- Ties the free ends of two guide rods on which a 0.95 kg weight slides, inside a dry tube of 122.2 mm bore.
- Datum: tube axis.
- Rods: 8 mm, ends tapped M4, 33 mm either side and 24 mm below the axis.
- An 8 mm lead screw, 18 mm below the axis, turns freely and passes beyond the rods' ends.
- Rubber buffers, 14 mm across, sit on the rods against this part. The drive can press the weight on them with 120 N.
- It also carries a leak probe 16 mm long, 10 mm wide and 3 mm thick, upright on the centreline, with its tip 0.8 mm above the tube's floor.
- One per robot, 30 robots a year.

A flat plate does both jobs, so it is laser cut from 3.04 mm 5052 sheet and needs no bend.

The crossbar is 82 × 24 mm, which backs the 14 mm buffers fully. They press right around the rods' M4 screws, so the 120 N passes into the rods with little bending of the plate. The rod holes are 4.5 mm, giving the rods room to settle parallel before the screws are tightened.

The lead screw passes through a 10 mm hole with 1 mm of clearance all round. The plate doesn't support it.

A 12 mm wide leg runs down to 54 mm below the axis, 7 mm short of the tube. The probe is glued to it over almost 10 mm of its length and reaches the rest of the way to the floor.

The model, in FreeCAD:

```python
"""End plate. Ties the guides; its leg carries the front leak probe."""

import FreeCAD as App
import Part
from FreeCAD import Vector

PROBE_LEG = (12, -54)
SHEET = 3.04
SCREW_DROP = 18
LEAD_SCREW = (8, 100)
GUIDE_Y = 33
GUIDE_DROP = 24
BUFFER = (14, 7)
CLEARANCE = {2: 2.4, 2.5: 2.9, 3: 3.4, 4: 4.5}
SIDES = (-1, 1)  # left, right
GUIDES = [(side * GUIDE_Y, -GUIDE_DROP) for side in SIDES]


def rounded_sheet(width, height, radius, bottom):
    """A sheet centred on x = 0, from y = bottom up, with rounded corners."""
    box = Part.makeBox(width, height, SHEET, Vector(-width / 2, bottom, 0))
    corners = [e for e in box.Edges if e.BoundBox.ZLength > SHEET / 2]
    return box.makeFillet(radius, corners)


body = rounded_sheet(2 * GUIDE_Y + BUFFER[0] + 2, 24, 5, (-GUIDE_DROP - SCREW_DROP) / 2 - 24 / 2)
leg = rounded_sheet(PROBE_LEG[0], -GUIDE_DROP - PROBE_LEG[1], 3, PROBE_LEG[1])
plate = body.fuse(leg)

for x, y in GUIDES:
    plate = plate.cut(Part.makeCylinder(CLEARANCE[4] / 2, SHEET, Vector(x, y, 0)))
plate = plate.cut(Part.makeCylinder(LEAD_SCREW[0] / 2 + 1, SHEET, Vector(0, -SCREW_DROP, 0)))

result = plate.removeSplitter()
Part.show(result)
```
